The cap at the top of a laboratory pH electrode is what the user grips and what the electrode hangs by.

Take the holder's top face as datum, heights upward in mm. The electrode's tube is 12 across and ends at height 10. The holder's seat, open at one side, widens to 14.6 at its top, and the cap must rest on the rim. Labs' holders expect a cap 16 across.

Inside, wires are spliced to a 2.5 cable at height 24. The space is filled with liquid resin, poured from above, to height 38, and the cap must contain it. The cable leaves upward through a soft sleeve whose plug is 5 across and 4 long, with a 6 mm shoulder that sits on the cap.

The electrode weighs little, but people lift it by the cap and tug at the cable. Wet, salty hands and ethanol touch it. Volume is 6,000 a year.

The cap is a hollow cone, moulded in ABS. Everything in it opens toward the bottom except the short cable hole, so a simple two-plate mould makes it without slides.

The base is 16 mm across and rests on the holder's rim by 0.7 mm. The tube enters a bore of 12.3 narrowing to 12.1 mm, which leaves a thin film for cement over 10 mm of length. A step to 10.8 mm stops the tube there, so its depth needs no gauge.

Above the step the inside narrows toward the top and the walls stay a little over 2 mm. The cap is 43 mm tall. That holds the resin to height 38 with room for the sleeve's plug above it, and 14 mm of cable jacket lies in the resin, so a tug does not reach the splice. The top hole is 5 mm for the sleeve and also serves for pouring. Outside, the cap tapers to 11.4 mm with a rounded top edge.

The part in CadQuery (millimetres):

```python
"""Electrode cap."""

import cadquery as cq

TUBE_D = 12
TUBE_TOP = 10
CAP_D = 16
CAP_H = 43
RELIEF_D = 5


def turned(*profile):
    """A solid of revolution about z, from (radius, z) corners."""
    return cq.Workplane("XZ").polyline(profile).close().revolve(360, (0, 0, 0), (0, 1, 0))


result = (
    turned((TUBE_D / 2 + 0.15, 0), (CAP_D / 2, 0), (CAP_D / 2 - 0.3, 14), (5.7, CAP_H), (RELIEF_D / 2, CAP_H), (RELIEF_D / 2, CAP_H - 2.5),
           (3.8, CAP_H - 2.5), (5.4, TUBE_TOP), (TUBE_D / 2 + 0.05, TUBE_TOP))
    .faces(">Z")
    .edges(cq.selectors.RadiusNthSelector(-1))
    .fillet(2)
)
```
